One side wall of a small soccer robot also holds its charging socket. The wall lies against the straight edges of two 2 mm plates, whose undersides are 6 and 44 mm over the floor, and against two posts 10 mm wide, centred 46.5 mm to each side of the middle. Seen from outside, the socket's axis is 34.5 mm right of the middle and 30 mm over the floor. Its body has an M8 thread with two flats, 7.3 mm apart, above and below, a 10 mm flange outside and a nut inside. The wall may be up to 110 mm long. Other robots bump it, and a plug is pushed in by hand and must not turn the socket. Five a year.

A flat wall with one shaped hole is a laser job, in 1.5 mm aluminium 5052. No bends are needed, since the plates and posts behind it give the stiffness.

It is 103 mm long, which ends it flush with the outer faces of the posts. Its height of 39 mm runs from the deck's top face down to 7 mm over the floor, so it covers the deck's edge and laps the lower plate by 1 mm.

The socket's hole is 8.2 mm across but only 7.5 mm between its two flats. That leaves 0.1 mm on each side of the socket, and the flats take the torque when the nut is tightened. There are no screw holes: weld studs can go on the back at the posts, and the outside stays smooth where other robots rub along it.

CAD program (FreeCAD, mm):

```python
"""Socket panel. The origin is the middle of its inner face, 26.5 mm over the floor; y points up and z outward."""

import math

import FreeCAD as App
import Part
from FreeCAD import Vector

PLATE_T = 2
FLOOR_GAP = 6
POST_H = 36
BASE_Z = FLOOR_GAP + PLATE_T
DECK_UNDER = BASE_Z + POST_H
DECK_Z = DECK_UNDER + PLATE_T
POST_W = 10
POST_ALONG = 46.5
PANEL_W = 2 * POST_ALONG + POST_W
PANEL_H = 39
PANEL_T = 1.5
JACK_ALONG, JACK_Z = 34.5, 30
JACK_D = 8
JACK_FLATS = 7.3
JACK_PLAY = 0.2
PANEL_Z = DECK_Z - PANEL_H / 2


def make_wall_panel():
    panel = Part.makeBox(PANEL_W, PANEL_H, PANEL_T, Vector(-PANEL_W / 2, -PANEL_H / 2, 0))
    corners = [e for e in panel.Edges if e.BoundBox.ZLength > PANEL_T / 2]
    return panel.makeFillet(0.5, corners)


def make_jack_hole():
    r = (JACK_D + JACK_PLAY) / 2
    y = (JACK_FLATS + JACK_PLAY) / 2
    x = math.sqrt(r**2 - y**2)
    # two flats keep the socket from turning
    profile = Part.Wire([
        Part.Arc(Vector(x, -y, 0), Vector(r, 0, 0), Vector(x, y, 0)).toShape(),
        Part.LineSegment(Vector(x, y, 0), Vector(-x, y, 0)).toShape(),
        Part.Arc(Vector(-x, y, 0), Vector(-r, 0, 0), Vector(-x, -y, 0)).toShape(),
        Part.LineSegment(Vector(-x, -y, 0), Vector(x, -y, 0)).toShape(),
    ])
    hole = Part.Face(profile).extrude(Vector(0, 0, PANEL_T))
    return hole.translated(Vector(JACK_ALONG, JACK_Z - PANEL_Z, 0))


panel = make_wall_panel().cut(make_jack_hole())

result = panel
Part.show(result)
```
